Two steel plates hold the leg pivots at a corner of a motion platform's base. They need a stiff tie that keeps them parallel for good.
- Datum: the inner plate's face toward the other plate. The piece stands on this face, round a 70 mm window that stays open.
- The outer plate begins 96 mm from the datum and is 9.5 mm thick. It has a 95.1 mm hole, concentric with the window, for the piece to pass into.
- The two pivots lie 82 mm to one side of the common axis, and 48 mm to the left and right of it, so each is 95 mm from the axis. A leg can push 5 kN across the plates there, in either direction.
- The corner stands indoors on a dry floor and is painted as a whole.
- Thirty are needed a year.

The tie is loaded most when the legs at both pivots push the same way, which bends it with 2 × 5,000 × 82 = 820,000 N mm. A 95 × 5 mm tube has a section modulus of 30,200 mm³, so bending gives 27.2 MPa. The two pushes also run along the tube, and on its 1,414 mm² add 7.1 MPa. It sees 34 MPa in all; the large diameter gives stiffness for little weight. Mild steel S235 welds to both plates.

The tube is sawn square to 105.5 mm. One end stands on the inner plate, whose 70 mm window lies well inside the 85 mm bore, so the whole ring of the wall bears. The other end passes through the outer plate and finishes flush with its outer face, where the weld is easily reached. The 0.1 mm of play in the hole is less than the tube's own tolerance: drawn tube of this size may come about 0.45 mm over, and then does not enter. So the last 12 mm of the outer end must be turned to 95.0 mm at most before the tube is fitted. It needs no other machining, and both ends stay open.

The model, in CadQuery:

```python
"""Foot tube."""

import cadquery as cq

PLATE_T = 9.53
NODE_GAP = 96
NODE_TUBE_D = 95
NODE_TUBE_WALL = 5
NODE_TUBE_L = NODE_GAP + PLATE_T


def make_foot_tube():
    return (
        cq.Workplane("XY")
        .circle(NODE_TUBE_D / 2)
        .circle(NODE_TUBE_D / 2 - NODE_TUBE_WALL)
        .extrude(NODE_TUBE_L)
    )


result = make_foot_tube()
```
